We need a housing for the plugs at the back of a welding robot's iron base. The control cabinet's cables end here.

Take the centre of the base's upright milled seat as datum. The seat is 244 x 148 mm and has four M8 threads on a 220 x 124 mm rectangle, each needing 10 mm of engagement. Behind the lower two, the base's wall is 8.7 mm thick. Cables enter through a 120 x 64 mm window centred 34 mm below datum. The base's foot begins 86 mm below datum, and turning parts pass 92 mm above it.

A steel plate 8 mm thick, with the arm's earth screw on its inside, closes the outer end. Seen from outside, it carries a power socket in a 35 x 108 mm opening centred 78 mm left of datum, and a 110 x 80 mm circuit board centred 50 mm right. The wires, some of them at 200 V, need at least 140 mm between plate and seat to fan out. Expect spatter, dust and tugs on the cables. Quantity: 40 a year.

The box is a tube with the same section from end to end, so I saw it from extruded 6063-T6 enclosure profile and powder-coat it. Forty a year then need no welding and no mould.

With 200 V inside, the box must be earthed. Both its ends stay bare of powder, and the bosses press on bare metal at the seat and at the plate. The ends of the walls get liquid gasket against dust; the bosses stay dry.

The outline is 240 x 144 mm, which fits the seat with 2 mm all round and stays clear of the foot and the turning parts. The walls are 4 mm.

Four bosses of 18 mm run the full length in the corners, each with a 10 mm port on the 220 x 124 mm pattern. Long M8 screws pass through plate and box into the base, so the box needs no threads of its own. The ports leave 2 mm of play for the extrusion's scatter. The bosses end 101 mm from the middle, and the power socket's opening reaches 95.5 mm, so the two clear each other.

The length is 162 mm. With the 8 mm plate, a standard 180 mm screw has 10 mm left for the base's thread, and the wires have more than the 140 mm they need.

For the lower two screws, a wall of 8.7 mm is 1.3 mm too thin. I therefore ask the base's designer to make it 3 mm thicker on the inside behind these two, before the base is cast. At 11.7 mm it takes the full 10 mm of thread, and the box keeps its length and its screws.

The model, in OpenSCAD:

```openscad
// Connector box. The origin is the middle of the base's seat; y points up, and z out of the seat.

$fn = 96;

BOX_W = 240;
BOX_H = 144;
BOX_D = 162;
// extruded screw ports, ISO 273 coarse for M8
BOX_SCREWS = [BOX_W - 20, BOX_H - 20];
BOX_PORT = 10;
BOX_BOSS = 18;

module at_corners(w, h) {
    for (i = [-1, 1], j = [-1, 1])
        translate([i * w / 2, j * h / 2])
            children();
}

module oblong(w, h, r) {
    offset(r = r)
        square([w - 2 * r, h - 2 * r], center = true);
}

linear_extrude(height = BOX_D)
    difference() {
        union() {
            difference() {
                oblong(BOX_W, BOX_H, 12);
                oblong(BOX_W - 8, BOX_H - 8, 8);
            }
            at_corners(BOX_SCREWS[0], BOX_SCREWS[1])
                circle(d = BOX_BOSS);
        }
        at_corners(BOX_SCREWS[0], BOX_SCREWS[1])
            circle(d = BOX_PORT);
    }
```
